An electric actuator lifts the brush deck of a scrubbing robot and hangs by its upper eye from a pair of these parts, one on each side of the eye, 22 mm apart. With y forward from the drive axle and z up from the floor, the 10 mm pin lies at y = 275, z = 453.5. The parts stand on a steel chassis plate with its top at z = 267. That plate has an opening from y = 247 forwards, and a battery ends at y = 202. From 14 mm below the pin the actuator's body needs 22 mm behind and on both sides of the pin's upright centre line, and 60 mm ahead of it, where its motor lies. The actuator pulls down with 1,200 N at most, shared by the pair. Yearly need: 600.

The pin hangs over an opening, so the part can't stand below it. It becomes a gallows: an upright 30 mm wide at y = 213 to 243, between battery and opening, with an arm reaching forward over the actuator. That leaves 10 mm between upright and actuator body.

Each plate takes 600 N at 47 mm from the upright's middle, or 28 N m. In 4 mm steel the upright has a section modulus of 4 x 30² / 6 = 600 mm³, so it sees 47 MPa from bending and 5 MPa from the pull, far below the 235 MPa of S235. The arm is 29 mm deep and keeps almost 6 mm of metal under the 10.3 mm hole, where the pin bears. The outline is flat, so laser cutting finishes it, hole included. It is welded to the plate and coated with the chassis.

CAD program (build123d, mm):

```python
"""Deck gallows."""

from build123d import *

X = Vector(1, 0, 0)
Z = Vector(0, 0, 1)
DOWN = (Align.CENTER, Align.CENTER, Align.MAX)


def seat(at, axis=Z, across=None):
    """A place whose z runs along axis: out of the head, for a screw."""
    return Location(Plane(at, x_dir=across, z_dir=axis))


def raised(places, z):
    return [place * Pos(0, 0, z) for place in places]


STEEL, THICK_STEEL = 4, 8
PLATE_Z = 267
BUSH_GAP = 1.5
EYE_D = 10
LUG_PIN = 56.5
BEAM_Z = 45
ARM_T = 4
ARM_Z = BEAM_Z + THICK_STEEL + BUSH_GAP
DISH_TOP = 78
BRUSH_MOTOR_Z = DISH_TOP + STEEL
DECK_JACK = (Pos(0, 275, BRUSH_MOTOR_Z), 125, 85)
SQUEEGEE_JACK = (Pos(0, -150, ARM_Z + ARM_T), 75, 35)
JACK_DEAD = 105  # pin to pin, less the stroke
JACKS = (DECK_JACK, SQUEEGEE_JACK)
JACK_HEADS = [foot * Pos(0, 0, LUG_PIN + JACK_DEAD + stroke + out) for foot, stroke, out in JACKS]


def outline(*points, plane=Plane.XZ):
    """A closed outline; a corner given as (u, v, radius) is rounded."""
    with BuildSketch(plane) as sketch:
        with BuildLine():
            Polyline(*[p[:2] for p in points], close=True)
        make_face()
        for u, v, *radius in points:
            if radius:
                fillet(sketch.vertices().sort_by_distance((u, v, 0))[0], radius[0])
    return sketch.sketch.face()


def holes(places, d, depth, above=0):
    """Drills the part that is being built, down each place's z."""
    with Locations(*raised(places, above)):
        Cylinder(d / 2, depth + above, align=DOWN, mode=Mode.SUBTRACT)


_, y, z = JACK_HEADS[0].position
with BuildPart() as gallows:
    extrude(outline((y - 62, PLATE_Z), (y - 32, PLATE_Z), (y - 32, z - 11, 5), (y + 14, z - 11, 6), (y + 14, z + 18, 12), (y - 62, z + 18, 25), plane=Plane.YZ), STEEL, dir=X)
    holes([seat((STEEL, y, z), X)], EYE_D + 0.3, STEEL)

result = gallows.part
```
